Twelve a year are needed to carry 205 W from a sealed electronics box to outside air, staying within 20 K of it, in dust and rain. It lies under the box's floor, in a space 240 mm wide and 55 mm deep, and two 120 mm fans with screws on a 105 mm square blow at it from below, centred at y = ±135. From the same centre, M4 screws come down through the floor at x = ±103, y = ±69 and ±195; x = 0, y = ±122, ±258, −103, 3, 24 and 100; x = −104, −66 and 66, y = ±212 and ±264; x = −79, y = ±48; and x = 82, y = ±63.

A length of finned 6063 profile does this with only sawing, drilling and tapping. At 540 mm it reaches 6 mm past the last screws, and at 224 mm wide it fits between the supports.

Twenty-one fins, 35 mm deep, give 21 × 2 × 0.035 × 0.54 = 0.79 m² of surface. But the fans cover only the middle 120 mm of the width, and the unbroken fins keep their air from spreading sideways. It washes little more than the 20 faces between the two fins that carry the fans: 20 × 0.035 × 0.54 = 0.38 m². Shedding 205 W at 20 K then asks for 27 W/m²K there, which takes air at about 5 m/s along the fins. Fans can give that, but with little in hand, so the first sink's rise must be measured at 205 W before the rest are made. The thin fins are 2 mm thick at a 10.5 mm pitch, so most gaps are 8.5 mm wide and slow to clog.

The base is 12 mm thick. It spreads heat sideways and takes 32 blind M4 threads, 7 mm deep, whose drill points stay inside the metal. The units' own screws thus press them, the floor and the sink together.

Two of the fins are 9 mm ribs, 105 mm apart. The fans screw straight into their ends.

The part in CadQuery (millimetres):

```python
"""Power heat sink."""

import cadquery as cq


def both(*values):
    return sorted(side * value for value in values for side in (-1, 1))


def grid(xs, ys):
    return [(x, y) for x in xs for y in ys]


def row(count, pitch):
    return [(k - (count - 1) / 2) * pitch for k in range(count)]


PITCH = {3: 0.5, 4: 0.7, 5: 0.8, 6: 1, 8: 1.25, 10: 1.5, 12: 1.75, 16: 2}
UNIT_EAR = 8  # from a bought unit's side to its two screws
POWER_UNITS = {  # size and places on the box's floor
    "Motor controller": ((100, 110, 40), grid(both(103), both(132))),
    "Solar charger": ((80, 120, 40), grid([0], both(190))),
    "Fuse block": ((90, 90, 38), [(0, -50)]),
    "Drive fuse block": ((90, 60, 38), [(0, 62)]),
    "Precharge relay": ((32, 36, 40), [(-104, -238)]),
    "Precharge resistor": ((32, 36, 26), [(-104, 238)]),
    "Contactor": ((58, 80, 66), grid((-141, -79), [0])),
    "Stop relay": ((36, 36, 40), grid([-66], both(238))),
    "Fuse box": ((48, 36, 40), grid([66], both(238))),
    "Converter 24 V": ((56, 110, 36), [(82, 0)]),
    "Converter 12 V": ((46, 100, 32), [(140, 0)]),
}
SINKS = {"Power heat sink": (540, 0, both(135)), "Computer heat sink": (230, -115, [-115])}  # length, middle and fans, under each box's floor
SINK_W, SINK_BASE, FIN, FIN_RIB, FINS = 224, 12, (2, 35), 9, 21
FAN_PITCH = 105


def drill(body, face, spots, d, depth):
    return body.cut(face.pushPoints(spots).circle(d / 2).extrude(-depth))


def tap(body, face, spots, d, depth):
    """Blind threads, with the tap drill three pitches deeper."""
    body = drill(body, face, spots, d, depth)
    return drill(body, face, spots, round(d - PITCH[d] + 0.01, 1), depth + 3 * PITCH[d])


def ears(size, at=(0, 0)):
    return [(at[0], at[1] + y) for y in both(size[1] / 2 + UNIT_EAR)]


def unit_screws(units):
    return [ear for size, spots in units.values() for at in spots for ear in ears(size, at)]


def over_sink(sink, units):
    """The units' screws that go on through the floor into the heat sink."""
    length, middle, _ = SINKS[sink]
    return [(x, y) for x, y in unit_screws(units) if abs(x) < SINK_W / 2 and abs(y - middle) < length / 2]


def fan_screws(sink):
    return [(x, middle + y) for middle in SINKS[sink][2] for x, y in FAN_SCREWS]


FAN_SCREWS, SINK_H, SINK_THREAD, FAN_THREAD = grid(both(FAN_PITCH / 2), both(FAN_PITCH / 2)), SINK_BASE + FIN[1], (4, 7), (4, 12)
FIN_TIPS = [(x, FIN_RIB if abs(x) == FAN_PITCH / 2 else FIN[0]) for x in row(FINS, FAN_PITCH / 10)]
SINK_PROFILE = [(SINK_W / 2, -SINK_BASE), (SINK_W / 2, 0), (-SINK_W / 2, 0), (-SINK_W / 2, -SINK_BASE),
                *[(x + side * t / 2, z) for x, t in FIN_TIPS for side in (-1, 1) for z in (-SINK_BASE, -SINK_H)[::-side]]]
name = "Power heat sink"
units = POWER_UNITS

length, middle, _ = SINKS[name]
sink = cq.Workplane("XZ", origin=(0, middle + length / 2, 0)).polyline(SINK_PROFILE).close().extrude(length)
sink = tap(sink, cq.Workplane("XY"), over_sink(name, units), *SINK_THREAD)
underside = cq.Workplane(cq.Plane(origin=(0, 0, -SINK_H), xDir=(1, 0, 0), normal=(0, 0, -1)))
sink = tap(sink, underside, [(x, -y) for x, y in fan_screws(name)], *FAN_THREAD)

result = sink
```
